- Turns a welding robot's wrist from a reducer almost a metre above it. Two 4.5 mm leads hang inside.
- Datum: the shaft's lower end, z = 0.
- Wrist: a split clamp with a 25 mm bore, z = 0 to 44, and an M5 set screw at z = 22.
- Two ball bearings, 25 mm bore, at z = 53 to 68 and 76 to 91. The shaft must slide in them as the machine warms.
- Top, z = 932: a steel hub with a spigot 20.5 mm across and 20 mm long, welded in.
- It runs inside a fixed tube of 30 mm bore, and just above the bearings, z = 92 to 116, through a fixed neck of 28 mm bore.
- 10 N m, 36 N m at peak; 33 rpm at most. Twist at most 0.3° at 10 N m.
- Required: 200 a year.

Twist decides this shaft, not strength. A 26 x 3 mm steel tube turns by 0.22° at 10 N m, leaves 2 mm all round inside the fixed tube and 1 mm in the neck, and has a 20 mm bore for the leads. An aluminium one of the same size would twist three times as far. S235 precision tube also welds well to the hub.

Only the ends are machined. The lower 94 mm are turned to 24.99 mm, one journal for clamp and bearings. That is 0.01 mm under the bearings' bore, so the shaft can slide. At 36 N m the journal sees 20 MPa.

At the top the bore is opened to 20.5 mm, 21 mm deep, which centres the hub, and a 2 mm bevel takes the weld.

A flat, 8 mm long and 11.7 mm from the axis, is milled at z = 22. The set screw sits in it, which sets the angle and keeps the wrist from dropping off; 1.7 mm of wall remains.

The part in CadQuery (millimetres):

```python
"""Drive shaft. It turns with the wrist, at 33 rpm at most, and the tilt motor's leads hang in it. The wrist's set screw sits in a flat."""

import cadquery as cq

JOURNAL = 0.01  # this shaft is this much under its bearings' bore, so that it can slide
LEAD = 0.5  # lead-in chamfer
DRIVE_SHAFT_D, DRIVE_SHAFT_BORE, DRIVE_SHAFT_Z, DRIVE_SHAFT_L, JOURNAL_L, SHAFT_FLAT, SHAFT_FLAT_L = 26, 20, 672, 932, 94, 11.7, 8
SHAFT_HUB_SPIGOT = 20
HUB_SEAT_BORE = 20.5
WELD_BEVEL = 2
CLAMP_SCREW_Z = (684, 704)
B6205_BORE = 25

SHAFT_FLAT_Z = sum(CLAMP_SCREW_Z) / 2

shaft = (
    cq.Workplane("XY")
    .circle((B6205_BORE - JOURNAL) / 2)
    .extrude(JOURNAL_L)
    .faces(">Z")
    .workplane()
    .circle(DRIVE_SHAFT_D / 2)
    .extrude(DRIVE_SHAFT_L - JOURNAL_L)
    .faces(">Z")
    .workplane()
    .cboreHole(DRIVE_SHAFT_BORE, HUB_SEAT_BORE, SHAFT_HUB_SPIGOT + 1)
)
shaft = shaft.faces("<Z").edges(cq.selectors.RadiusNthSelector(0)).chamfer(LEAD)
shaft = shaft.faces("<Z").edges(cq.selectors.RadiusNthSelector(-1)).chamfer(1)
shaft = shaft.faces(">Z").edges(cq.selectors.RadiusNthSelector(-1)).chamfer(WELD_BEVEL)
shaft = shaft.faces(">Z").edges(cq.selectors.RadiusNthSelector(0)).chamfer(0.3)

flat = cq.Workplane("XY").box(2, DRIVE_SHAFT_D, SHAFT_FLAT_L).translate((-SHAFT_FLAT - 1, 0, SHAFT_FLAT_Z - DRIVE_SHAFT_Z))

result = shaft.cut(flat)
```
